A technician pulls a 2 kg power supply straight out of the back of a running router. It has a grip at each side; design that grip. We need 12,000 a year, four to a chassis.

It stands upright on a steel faceplate 1.2 mm thick and 84 mm high, which can be holed as you wish and is reached from behind during assembly. A captive screw, 9.5 mm across, sits 12.5 mm to one side of the grip's centreline, and a screwdriver must get to it. On the other side a mains inlet starts 7 mm from the centreline. The grip may reach 50 mm from the plate.

The pull is 100 N at most, and a careless user puts all of it on one grip. The air that blows past is warm, up to 65 °C.

The room beside the grip is narrow, so a plain round bow suits it better than a moulded or folded one. A 7 mm rod in a 1 mm sleeve leaves 3.25 mm to the screw and 2.5 mm to the inlet.

The feet are 70 mm apart, which fits the 84 mm plate, and the bar's centre stands 31.5 mm off it. With the sleeve on, that gives the fingers an opening of 61 x 27 mm, and the bow reaches 36 mm in all.

Taken as a simple beam, 100 N in the middle gives 100 x 70 / 4 = 1,750 N·mm, or 52 MPa in the rod. Aluminium 6061-T4 stands that, and in this temper it bends cold round the 11 mm centreline radius, over one and a half rod diameters.

Each foot is drilled and tapped M3, 8 mm deep, for a screw from behind the plate, so no fastener shows outside. The thread leaves 2 mm of wall.

A flame-retardant heat-shrink sleeve, 1 mm thick once shrunk, covers the whole bow to just short of the plate. Bare metal would be too hot to hold: it can get as warm as the air, 65 °C, and IEC 62368-1 allows 60 °C for metal that is touched for up to 10 s. Plastic may reach 77 °C. The sleeve is cut from bought tube and shrunk on once the rod is bent and tapped; the model below is the rod alone.

The part in OpenSCAD (millimetres):

```openscad
// Handle. Its feet stand on z = 0, along y.

$fn = 96;

PITCH = 0.5;  // M3
MOUTH = 4.4;
TAP_DEPTH = 8;
DRILL_DEPTH = 10;
HANDLE_D = 7;  // the rod; its heat-shrink sleeve makes it 9
HANDLE_SPAN = 70;
HANDLE_REACH = 31.5;
HANDLE_R = 11;

half = HANDLE_SPAN / 2;
eps = 0.01;

// Tapped hole that opens at z = 0 and runs up.
module tapped(m) {
    translate([0, 0, -eps]) {
        cylinder(h = MOUTH / 2 + eps, r1 = MOUTH / 2 + eps, r2 = 0);
        cylinder(h = TAP_DEPTH + eps, d = m);
        cylinder(h = DRILL_DEPTH + eps, d = m - PITCH);
    }
}

// Foot and bend on the +y side.
module leg() {
    translate([0, half, 0])
        cylinder(h = HANDLE_REACH - HANDLE_R + eps, d = HANDLE_D);
    translate([0, half - HANDLE_R, HANDLE_REACH - HANDLE_R])
        rotate([90, 0, 90])
            rotate_extrude(angle = 90)
                translate([HANDLE_R, 0])
                    circle(d = HANDLE_D);
}

module handle() {
    difference() {
        union() {
            leg();
            mirror([0, 1, 0]) leg();
            translate([0, 0, HANDLE_REACH])
                rotate([90, 0, 0])
                    cylinder(h = HANDLE_SPAN - 2 * HANDLE_R + 2 * eps,
                             d = HANDLE_D, center = true);
        }
        for (y = [-half, half])
            translate([0, y, 0]) tapped(3);
    }
}

handle();
```
